A small pick-up arm swings 90° and back on the end of a horizontal shaft. Your part joins the arm to that shaft, without play, since the load reverses at each swing.

Zero is the arm plate's back face, on the shaft's axis; measure rearward. The shaft is 20.01 across, ends 1 behind the plate and has a 6 mm key, 25 long, centred 16 behind the plate on the underside. The aluminium arm plate is 32 wide, with four counterbored M5 holes at ±9 across and ±18 up and down. A fixed bearing cheek starts 36 behind the plate.

Drive torque reaches 31 N·m, halfway through the swing. The arm weighs about 3.4 kg with a bottle, acting some 150 mm in front. Keep the part light, because it swings too. The arm comes off for service. 60 a year.

It swings, so I mill it from 6061 and anodise it black. It is 40 wide, 50 high and 32 deep, which leaves 4 to the bearing cheek.

The bore is 20.03 on a 20.01 shaft: it slides off for service with 0.02 of play. The key carries the torque, 31 N·m / 10 mm = 3,100 N. Its straight part is 19 long and stands 2.5 deep in the hub, so the pressure is 65 MPa, safe for 6061. An M6 set screw from below presses on the key and takes up the play that reversing would otherwise hammer open. It also keeps the hub from sliding along the shaft.

Four M5 threads, 12 deep, take the arm plate. The overhung weight makes 3.4 × 9.81 × 0.15 = 5 N·m, at worst about 140 N on each upper screw, when the arm is tilted and the 18 pitch carries it. The threads keep over 7 mm of metal to the bore. The edges along the shaft have a 2 mm radius.

The part in build123d (millimetres):

```python
"""Hub block. The origin lies on the shaft's axis, 22 behind the arm plate's back face; y points to the rear, z up."""

from build123d import *

PITCH = {3: 0.5, 4: 0.7, 5: 0.8, 6: 1, 8: 1.25, 10: 1.5, 12: 1.75, 14: 2, 16: 2}  # metric coarse threads
SINK = {3: (6.5, 3.5), 4: (8, 4.5), 5: (10, 5.5), 6: (11, 6.5), 8: (15, 8.5)}  # counterbores for cap screws
LEAD_IN = 0.5  # chamfer of seats and shaft ends
PICK_X = 1735
ARM_Y = 352
TILT_Z = 1052
TILT_SHAFT = 20
TILT_BORE = TILT_SHAFT + 0.03
UPRIGHT_T = 12
HUB_W, HUB_H, HUB_FRONT, HUB_REAR = 40, 50, -22, 10
HIGH = (Align.CENTER, Align.CENTER, Align.MAX)
FRONT = Rot(90, 0, 0)
REAR = Rot(-90, 0, 0)
DOWN = Rot(180, 0, 0)
ORIGIN = Location()


def seats(way, *points, at=ORIGIN):
    """Seats of screws and fittings: the origin lies under the head, z points out of the work."""
    return [at * Pos(*p) * way for p in points]


def within(place, sites):
    return [place.inverse() * site for site in sites]


def deeper(sites, by):
    return [site * Pos(0, 0, -by) for site in sites]


def block(x0, x1, y0, y1, z0, z1, mode=Mode.ADD):
    with Locations(((x0 + x1) / 2, (y0 + y1) / 2, (z0 + z1) / 2)):
        Box(abs(x1 - x0), abs(y1 - y0), abs(z1 - z0), mode=mode)


def holes(sites, d, depth):
    with Locations(*sites):
        Cylinder(d / 2, depth, align=HIGH, mode=Mode.SUBTRACT)


def drilled(sites, d, depth):
    """Blind holes that end in the drill's point."""
    holes(sites, d, depth)
    with Locations(*deeper(sites, depth)):
        Cone(0, d / 2, 0.3 * d, align=HIGH, mode=Mode.SUBTRACT)


def tapped(sites, d, depth):
    """Blind threads, with the tap drill three pitches deeper."""
    drilled(sites, round(d - PITCH[d], 2), depth + 3 * PITCH[d])
    holes(sites, d, depth)


def seat_bore(sites, d, depth):
    """Reamed or bored seats with a lead-in."""
    holes(sites, d, depth)
    with Locations(*sites):
        Cone(d / 2, d / 2 + LEAD_IN, LEAD_IN, align=HIGH, mode=Mode.SUBTRACT)


def outline(points, radius=0):
    with BuildSketch() as face:
        Polygon(*points, align=None)
        if radius:
            fillet(face.vertices(), radius)
    return face.sketch


def along_y(sketch, y0, y1, mode=Mode.ADD):
    """Extrudes a section drawn in x and z."""
    extrude(Plane.XZ.offset(-y0) * sketch, amount=y1 - y0, dir=(0, 1, 0), mode=mode)


ARM = Pos(PICK_X, ARM_Y, TILT_Z)  # on the tilt axis, inside the hub
UPRIGHT_FRONT = HUB_FRONT - UPRIGHT_T
HUB_BLOCK_SCREWS = seats(FRONT, *[(x, UPRIGHT_FRONT + SINK[5][1], z) for x in (-9, 9) for z in (-18, 18)], at=ARM)


def keyed_bore(front, rear, low):
    """The seat for the tilt shaft, with a DIN 6885 keyway 6 and a set screw under it."""
    seat_bore(seats(REAR, (0, rear, 0)), TILT_BORE, rear - front)
    block(-3, 3, front, rear, -TILT_SHAFT / 2 - 2.8, 0, Mode.SUBTRACT)
    holes(seats(DOWN, (0, (front + rear) / 2, low)), 6, -low - TILT_SHAFT / 2)


x, z = HUB_W / 2, HUB_H / 2
with BuildPart() as hub:
    along_y(outline([(-x, -z), (x, -z), (x, z), (-x, z)], 2), HUB_FRONT, HUB_REAR)
    keyed_bore(HUB_FRONT, HUB_REAR, -z)
    tapped(deeper(within(ARM, HUB_BLOCK_SCREWS), UPRIGHT_T - SINK[5][1]), 5, 12)

result = hub.part
```
